Four air springs carry a measuring table, and nothing in them may slide, because friction would pass on small vibrations. This part seals the moving piston to the fixed housing. Heights are from the housing's clamping face.

- The piston is 112 mm across and the ring around it has a 132 mm bore. Both have 2 mm radii where this part bends.
- The piston's clamping face moves from 7 mm below the datum to 7 mm above it.
- Air acts from below at 5.5 bar, or 6.5 bar if the regulator fails. It may come from bottles, so leakage counts.
- A 0.4 mm polyester cloth on the upper side carries the pull, and this part is joined to it.
- The clamps leave 1.2 mm for cloth and seal together. Under them are channels 2.2 mm deep, 140 to 148 mm across in the housing and 83 to 91 mm in the piston's hub.
- We need 160 a year and can pay only for a small, simple mould.

A rolling fold seals without sliding. The cloth takes the pull, so the rubber only has to hold air and bend easily. It is 1 mm of 70 Shore nitrile, compression moulded onto the cloth.

The fold stands up in the 10 mm gap between piston and ring, so pressure from below lays it against both walls. It is moulded in the piston's lowest position. There its inner leg is 13 mm high and its outer leg 6 mm. At the top of the travel these lengths have changed places, so neither leg is ever pulled flat.

Rubber and cloth make 1.4 mm, which the clamps press to 1.2 mm. Each rim also has a bead 3 mm wide and 2.4 mm high. With the skin above it that is 3.8 mm in a space of 3.4 mm, which seals the rim and keeps it from creeping out. The channels are 4 mm wide, so the squeezed rubber has somewhere to go.

Both beads point down, to the side where the fold is open. One core forms them all, and the mould needs no slides.

The model, in CadQuery:

```python
"""Diaphragm. 70 Shore nitrile, moulded onto the ply: one rolling fold, and a bead at each rim."""

import cadquery as cq

PLATE_T = 12
CHAMBER_H = 46
TOP_Z = PLATE_T + CHAMBER_H
TOP_T = 6
RING_Z, RING_BORE = TOP_Z + TOP_T, 132
STROKE = 14
SKIN = 1.4
PLY = 0.4
SKIN_OUT = 147
SKIN_IN = 84
SKIN_R = 2
FOLD_H = 6
BEAD_W = 3
BEAD_H = 2.4
OUTER_BEAD, INNER_BEAD = SKIN_OUT - BEAD_W, SKIN_IN + BEAD_W
PISTON_Z = RING_Z - STROKE / 2
PISTON_D = 112


def fold(start, end):
    """Section of the diaphragm between two depths under its top face; the outer flange lies on z = 0."""
    low, inner, outer = PISTON_Z - RING_Z, PISTON_D / 2, RING_BORE / 2
    # Both faces bend about the same centres
    bend_in, bend_out, bend_h = inner - SKIN_R, outer + SKIN_R, SKIN + SKIN_R
    return (
        cq.Workplane("XZ")
        # top face, from the inner rim out
        .moveTo(SKIN_IN / 2, low + SKIN - start)
        .lineTo(bend_in, low + SKIN - start)
        .tangentArcPoint((inner + start, low + bend_h), relative=False)
        .lineTo(inner + start, FOLD_H)
        .tangentArcPoint((outer - start, FOLD_H), relative=False)
        .lineTo(outer - start, bend_h)
        .tangentArcPoint((bend_out, SKIN - start), relative=False)
        .lineTo(SKIN_OUT / 2, SKIN - start)
        # underside, back to the inner rim
        .lineTo(SKIN_OUT / 2, SKIN - end)
        .lineTo(bend_out, SKIN - end)
        .tangentArcPoint((outer - end, bend_h), relative=False)
        .lineTo(outer - end, FOLD_H)
        .tangentArcPoint((inner + end, FOLD_H), relative=False)
        .lineTo(inner + end, low + bend_h)
        .tangentArcPoint((bend_in, low + SKIN - end), relative=False)
        .lineTo(SKIN_IN / 2, low + SKIN - end)
        .close()
    )


def bead(d, top):
    """Ring of mean diameter d hanging from the height top, its lower edges rounded."""
    return (
        cq.Workplane("XY", origin=(0, 0, top))
        .circle((d + BEAD_W) / 2)
        .circle((d - BEAD_W) / 2)
        .extrude(-BEAD_H)
        .faces("<Z")
        .edges()
        .fillet(BEAD_W / 3)
    )


diaphragm = (
    fold(PLY, SKIN)
    .revolve(360, (0, 0, 0), (0, 1, 0))
    .union(bead(OUTER_BEAD, 0))
    .union(bead(INNER_BEAD, PISTON_Z - RING_Z))
)

result = diaphragm
```
